- Mock jet nozzle at the tail of a toy aircraft; it carries no gas and no load beyond knocks.
- It should look like silver metal petals round a dark opening.
- It seats on the flat end of a foam ring, 24 mm in diameter. Datum: that face, with the axis pointing aft.
- A foam stub stands 6 mm aft of the face. It is 21.2 mm in diameter at its root and 18.9 mm at its end, with a 12.5 mm hole through it.
- It may reach 12 mm aft, where its recess in the packing tray ends.
- It hangs at the far end of the tail, so it must be light.
- 100,000 a year; straight-opening tools.

A thin cup slipped over the stub needs no other support. Its 21.3 mm root bore leaves 0.05 mm a side for adhesive, and its wall follows the stub's taper.

I mould it in ABS, which moulds crisply and takes the silver spray. It is 9 mm long and about 1.3 mm thick. Twelve grooves, 0.8 mm wide and 0.25 mm deep, divide the outside into petals. They run lengthwise on a cone that narrows from 23.9 to 20.4 mm, so the tool draws straight off.

At the exit an inward lip leaves a 15.6 mm opening. It hides the outer part of the stub's end, leaves the dark hole in view and stiffens the rim against knocks.

CAD program (FreeCAD, mm):

```python
"""Nozzle. Axis along z, its root on z = 0."""

import FreeCAD as App
import Part
from FreeCAD import Vector

LINE_W = 0.8
NOZZLE_L, NOZZLE_ROOT_D, NOZZLE_EXIT_D, PETALS = 9, 23.5, 20, 12
WALL = 1.1  # thickness of the lip; the side wall is 0.2 thicker

root, mouth = NOZZLE_ROOT_D / 2, NOZZLE_EXIT_D / 2
axis = Vector(0, 0, 1)

points = [(root - WALL, 0), (root + 0.2, 0), (mouth + 0.2, NOZZLE_L), (mouth - 2.2, NOZZLE_L), (mouth - 2.2, NOZZLE_L - WALL),
          (mouth - WALL + (root - mouth) * WALL / NOZZLE_L, NOZZLE_L - WALL)]
profile = Part.makePolygon([Vector(x, 0, z) for x, z in points + points[:1]])
nozzle = Part.Face(profile).revolve(Vector(0, 0, 0), axis, 360)

# the inner corner under the lip
lip_edges = [e for e in nozzle.Edges
             if isinstance(e.Curve, Part.Circle) and abs(e.CenterOfMass.z - (NOZZLE_L - WALL)) < 1e-4]
nozzle = nozzle.makeFillet(0.4, [max(lip_edges, key=lambda e: e.Length)])

points = [(root - 0.05, 0), (root + 1, 0), (root + 1, NOZZLE_L), (mouth - 0.05, NOZZLE_L)]
profile = Part.makePolygon([Vector(x, -LINE_W / 2, z) for x, z in points + points[:1]])
seam = Part.Face(profile).extrude(Vector(0, LINE_W, 0))
seams = [seam.rotated(Vector(0, 0, 0), axis, (180 + 360 * i) / PETALS) for i in range(PETALS)]

result = nozzle.cut(seams).removeSplitter()
Part.show(result)
```
